Inside the cannon's nozzle a central stem carries a baffle, and something must hold that stem in the middle of the stream and calm the swirl on the way.

From the nozzle's inlet end, in mm: the aluminium body has a 72 mm socket, 25 deep, then a shoulder where the bore narrows to 66. The stem is 18 mm in diameter. It starts at 25, on the axis, and has an M10 thread in its end; the screw comes from upstream.

Water at 80 L/s flows towards the shoulder. The exit further on has 2,234 mm² of open area, and the passage here should be clearly larger. At worst the baffle pulls the stem downstream with 5.4 kN, which is 14 bar on its 70 mm face.

The part stays wet between uses. Quantity: 120 a year.

Four vanes on a small core, 25 mm long, fill the socket's depth. The water and the stem both press them against the shoulder, so nothing else has to hold the pull. The outside is 72.04 mm, a press fit that keeps the part itself central.

The vanes are 4 mm thick. With 16 mm radii at the core they leave about 3,290 mm² open in the socket, and 2,690 where the bore narrows to 66 mm, a fifth more than the exit.

Each vane takes 1.35 kN on 4 × 3 mm of shoulder: 112 MPa. Where the radius runs out, 18 mm from the axis, it bends with 22 N m on a 4 × 25 section: 53 MPa. 6061-T6 carries both. Anodising protects it, and it is the same metal family as the body.

The radii leave a core at least 18.9 mm across, so the 18 mm stem is supported all round. An 11 mm hole passes the M10 screw. Its play would let the stem sit 0.5 mm off the axis, so a sliding ring, 18 mm inside and 66 mm outside, holds the stem central in the body's bore while the screw is tightened, and then comes out through the exit before the baffle goes on. The profile is the same all the way through, so it is milled from a block.

CAD program (OpenSCAD, mm):

```openscad
// Spider. Four vanes that straighten the flow and carry the stem; the water presses them against the body's shoulder.

$fn = 192;

CLEAR = 11;  // ISO 273 clearance hole, M10
PRESS = 0.04;
SPIDER_D = 72;
SPIDER_T = 25;
VANE_T = 4;
VANE_ROOT = 16;
eps = 0.01;

module vanes() {
    offset(r = -VANE_ROOT)
        offset(delta = VANE_ROOT)
            for (turn = [45, -45])
                rotate(turn)
                    square([2 * SPIDER_D, VANE_T], center = true);
}

difference() {
    linear_extrude(SPIDER_T)
        intersection() {
            vanes();
            circle(d = SPIDER_D + PRESS);
        }
    translate([0, 0, -eps])
        cylinder(d = CLEAR, h = SPIDER_T + 2 * eps);
}
```
